- The middle of three deck panels on which a patient lies. No beam passes through this one.
- Datum: its head-side edge line and the couch's centre line.
- Neighbouring panels end 2 before the datum and begin again at 485.
- It rests on two ledges, from 225 to 265 either side of the centre line, with M5 threads at 72 and 411 from the datum, 255 either side.
- The deck's upper face is 12 above the ledges.
- Patient supports hook onto both side edges by 14 mm round pegs, centred on the edge, 265 from the centre line, at 21, 165, 309 and 453.
- Load: a 200 kg patient sitting on this panel alone, 2 kN.
- Skin contact, sweat, disinfectant.
- 20 a year.

The panel spans 450 mm between ledges, must wipe clean and has only 12 mm of height. Phenolic laminate suits: it is stiff for a plastic, takes disinfectant and needs no coating. It is routed from 12 mm sheet to 483 × 530 mm, which leaves the 2 mm gap to each neighbour.

With 2 kN spread over the span, the bending is 2,000 × 450/8 = 112 N m, or about 10 MPa, low for this laminate. At a modulus of about 8 GPa it sags some 4 mm, which a seated patient won't notice.

The router also cuts four half-round notches of 14.5 mm in each side edge for the supports' 14 mm pegs. They lie over the ledges, so they don't weaken the span. At 14 mm they would be no wider than the pegs, and a support that hooks onto both edges could jam or fail to seat. The upper side edges are rounded to 4 mm, where arms and hands rest. Freshly routed laminate can cut skin, so the upper edges that face the neighbouring panels and the notches' rims are rounded to 0.5 mm, and so are the upright edges in which they end.

Four M5 screws are countersunk, so nothing stands up under the patient.

The model, in build123d:

```python
"""Middle panel. Its head-side edge, the datum, lies at x = 752; y = 0 is the couch's centre line, and z = 0 the underside, which rests on the ledges."""

from build123d import *

CLEAR = {3: 3.4, 4: 4.5, 5: 5.5, 6: 6.6, 8: 9, 10: 11, 12: 13.5, 16: 17.5, 20: 22}
SUNK = 2.24  # a countersunk head is this many diameters across
Z = Vector(0, 0, 1)
STANDING = (Align.CENTER, Align.CENTER, Align.MIN)


def grid(xs, ys):
    return [(x, y) for x in xs for y in ys]


def pair(half, middle=0):
    return middle - half, middle + half


def outline(*corners):
    """A sketch through corners. (x, y, r) rounds that corner; a point in a list, [x, y], lies on an arc between its neighbours."""
    edges = []
    for k, here in enumerate(corners):
        after = corners[(k + 1) % len(corners)]
        if isinstance(after, list):
            edges.append(Edge.make_three_point_arc(here[:2], tuple(after), corners[(k + 2) % len(corners)][:2]))
        elif not isinstance(here, list):
            edges.append(Edge.make_line(here[:2], after[:2]))
    face = Face(Wire(edges))
    for x, y, radius in (c for c in corners if len(c) == 3):
        face = face.fillet_2d(radius, [face.vertices().sort_by_distance((x, y, 0))[0]])
    return Sketch([face if face.normal_at().Z > 0 else -face])


def rect(xs, ys, radius=0):
    """A sketch from xs[0] to xs[1] and from ys[0] to ys[1]."""
    return outline(*[(x, y, radius) if radius else (x, y) for x, y in ((xs[0], ys[0]), (xs[1], ys[0]), (xs[1], ys[1]), (xs[0], ys[1]))])


def drill(d, points, depth, way=-Z, top=0, sunk=0):
    """Holes from points along way; points of two numbers lie at the height top. sunk: the countersink's diameter."""
    with Locations([seat((*p, top)[:3], -way) for p in points]):
        if sunk:
            CounterSinkHole(d / 2, sunk / 2, depth, 90)
        else:
            with Locations((0, 0, -depth)):
                Cylinder(d / 2, depth + 0.01, align=STANDING, mode=Mode.SUBTRACT)


def pierce(d, points, sunk=0, top=0):
    """Holes right through a plate; with sunk, for countersunk screws of that size from the face at top."""
    if sunk:
        return drill(d, points, 200, -Z if top else Z, top, SUNK * sunk)
    with Locations([Pos(*p) for p in points]):
        Hole(d / 2)


def seat(point, way):
    """The place of a screw's head, or of anything round, that looks along way."""
    return Plane(point, z_dir=way).location


TOP_X = (290, 2400)
TOP_HALF = 265
TOP_SIDE = 20
PANEL_DEEP = 12
DECK_EDGE = 4
HAND_EDGE = 0.5  # radius of the short upper edges and the notches' rims
DECK_PANELS = {"Head panel": (TOP_X[0], 750), "Middle panel": (752, 1235), "Foot panel": (1237, TOP_X[1])}
NOTCH_X = range(341, TOP_X[1], 144)
NOTCH_D = 14.5  # 0.5 over the supports' pegs, so that a support seats in both side edges


def panel_screws(name):
    return grid(pair((DECK_PANELS[name][1] - DECK_PANELS[name][0]) / 2 - 72, sum(DECK_PANELS[name]) / 2), pair(TOP_HALF - TOP_SIDE / 2))


name = "Middle panel"

xs = DECK_PANELS[name]
with BuildPart() as panel:
    extrude(rect(xs, pair(TOP_HALF)), PANEL_DEEP)
    fillet(panel.edges().filter_by(Axis.X).group_by(Axis.Z)[-1], DECK_EDGE)
    with Locations([Pos(x, side * TOP_HALF) * Rot(0, 0, 90 * side) for x, side in grid([x for x in NOTCH_X if xs[0] < x < xs[1]], pair(1))]):
        Cylinder(NOTCH_D / 2, 3 * PANEL_DEEP, mode=Mode.SUBTRACT)  # turned so that its seam lies outside the panel, clear of the rims
    rims = panel.faces().sort_by(Axis.Z)[-1].edges()
    fillet(rims.filter_by(Axis.Y) + rims.filter_by(GeomType.CIRCLE), HAND_EDGE)  # it runs on over the rounded sides and down to the underside
    pierce(CLEAR[5], panel_screws(name), 5, PANEL_DEEP)

result = panel.part
```
